One servo moves the starboard tail surface, but the tail is thinner than the servo. Give it a removable cover that carries it. Datum: the output axis, x along the hinge, y aft, in mm.

The servo lies flat, 20 high, x −46 to −9, y −10 to +30. Its lugs lie at x −18, their holes at y −14 and +34, 5 above and below the axis, for 2.9 thread-forming screws driven from the +x side. Inside, the tail is only about 12 deep at the aft lug. The axis must lie 0.9 above the lower skin's inner face.

The 1.2 thick skin has a 78.8 × 64.8 opening, centred at x −19, y +10. A ring behind it has a 60 × 59.5 window and takes four 2.2 screws on 69 × 52. The arm, 22 long, 4 thick and 8 wide, points down and swings ±25°. Peak torque is 4 N m. Sixty a year, for outdoor use.

With its axis 0.9 mm above the skin's inner face, the servo's lower half hangs outside the tail. The cover therefore grows a blister, and I sinter plate, blister and mount together from PA12.

The plate is 78 × 64 mm, 1.2 mm thick and flush in the opening. The blister is 62 × 61.5 mm and stands 9.5 mm out, with its lower edges rounded by 4 mm for the air. Under the servo 1.6 mm of floor remain. A pocket shaped to the case and its lugs locates the servo.

Two posts, 10 mm deep along the screws, take the lugs. They end 9.9 mm above the skin's inner face, inside the 12 mm available. Peak torque over the 48 mm between the lugs puts 83 N up or down on each post. On the 22 mm arm it is also a pull of 182 N in the pushrod, so each post takes 91 N fore and aft as well, 123 N in all across its screws. The rod runs beside the arm, 23 mm from the lugs' seats, which adds 87 N along the screws. Together these load the posts' feet, 10 mm below the axis, to about 15 MPa, a third of what sintered PA12 bears.

The lower screws lie within the blister, so two 4.5 mm holes in its side let the driver in. The arm passes through a 6 × 24 mm slot; at 25° it needs about 20 mm of that.

The part in CadQuery (millimetres):

```python
"""Starboard tail hatch. The origin lies on the hinge line, 71.9 aft of the servo's output axis and 2.8 above it."""

import math
import cadquery as cq

CLEAR = {2.2: 2.5, 2.9: 3.2, 3: 3.4, 4: 4.5, 5: 5.5, 6: 6.6, 8: 9}  # ISO 273 clearance holes
PILOT = {2.2: 1.8, 2.9: 2.4}  # for thread-forming screws in nylon
LOWER = (((0, 0), (0, 0.027), (0.05, 0.048)), 0.17, 0.3, 0.0615)
SKIN = 1.2
TAIL_THICK = 1.2
RUDDER = dict(width=50, sunk=10.5, sweep=0, slopes=(LOWER[3] * TAIL_THICK,) * 2)
ROD = 72
SERVO, SERVO_FACE, SERVO_LUG_X, SERVO_LUGS, SERVO_LUG_Z = (37, 40, 20), -9, -18, (-14, 34), 5  # standard 40 x 20 case, lug holes on 48 x 10
BAY_X = -19
BAY_Y = -62
BAY_COVER = (78, 64)
BAY_OPENING = (60, 59.5)
BAY_SCREWS = (69, 52)


def block(x0, x1, y0, y1, z0, z1):
    return cq.Workplane(origin=(x0, y0, z0)).box(x1 - x0, y1 - y0, z1 - z0, centered=False)


def wedge(kind):
    """A control surface's nose radius."""
    upper, lower = (math.atan(slope / math.cos(math.radians(kind["sweep"]))) for slope in kind["slopes"])
    half = (upper + lower) / 2
    return kind["width"] * math.sin(half) + SKIN


def servo_axis(kind):
    z = -wedge(kind) + 2.6 + SERVO[2] / 2 - kind["sunk"]
    return (0, -math.sqrt(ROD**2 - z**2), z)


def servo_hatch(kind):
    """The cover that carries the servo on two posts; in the thin tail it has a blister."""
    floor = (BAY_X, BAY_Y, SKIN - wedge(kind) + 0.05)
    axis = servo_axis(kind)
    low, (length, width) = axis[2] - SERVO[2] / 2, BAY_OPENING

    cover = (
        cq.Workplane(origin=floor)
        .rect(*BAY_COVER)
        .extrude(-SKIN)
        .edges("|Z")
        .fillet(4.6)
        .faces(">Z")
        .workplane(origin=floor)
        .rect(*BAY_SCREWS, forConstruction=True)
        .vertices()
        .hole(CLEAR[2.2])
    )
    blister = (
        cq.Workplane(origin=(BAY_X, BAY_Y, floor[2] - SKIN))
        .rect(length + 2, width + 2)
        .extrude(low - 1.6 - floor[2] + SKIN)
        .edges("|Z")
        .fillet(5)
        .faces("<Z")
        .edges()
        .fillet(4)
    )
    hatch = cover.union(blister)
    for pocket in (
        block(SERVO_FACE - SERVO[0] - 1.5, 7, -18.3, 38.3, -SERVO[2] / 2 + 1.5, 20),
        block(SERVO_FACE - SERVO[0] - 0.5, SERVO_FACE + 1, -10.5, 30.5, -SERVO[2] / 2, 0),
        block(SERVO_LUG_X, SERVO_LUG_X + 3, -17.5, 37.5, -SERVO[2] / 2, 0),
    ):
        hatch = hatch.cut(pocket.translate(axis))

    for y0, y1 in ((-18.6, -10.3), (30.3, 38.6)):
        post = block(SERVO_LUG_X - 10, SERVO_LUG_X, y0, y1, -SERVO[2] / 2 - 0.5, 9)
        hatch = hatch.union(post.translate(axis))

    screws = (
        cq.Workplane("YZ", origin=axis)
        .workplane(offset=SERVO_LUG_X)
        .pushPoints([(y, side * SERVO_LUG_Z) for y in SERVO_LUGS for side in (1, -1)])
        .circle(PILOT[2.9] / 2)
        .extrude(-10)
    )
    driver = (  # for the driver
        cq.Workplane("YZ", origin=axis)
        .pushPoints([(y, -SERVO_LUG_Z - 0.5) for y in SERVO_LUGS])
        .circle(4.5 / 2)
        .extrude(20)
    )
    return hatch.cut(screws).cut(block(-3, 3, -12, 12, -25, 0).translate(axis)).cut(driver)


result = servo_hatch(RUDDER)
```
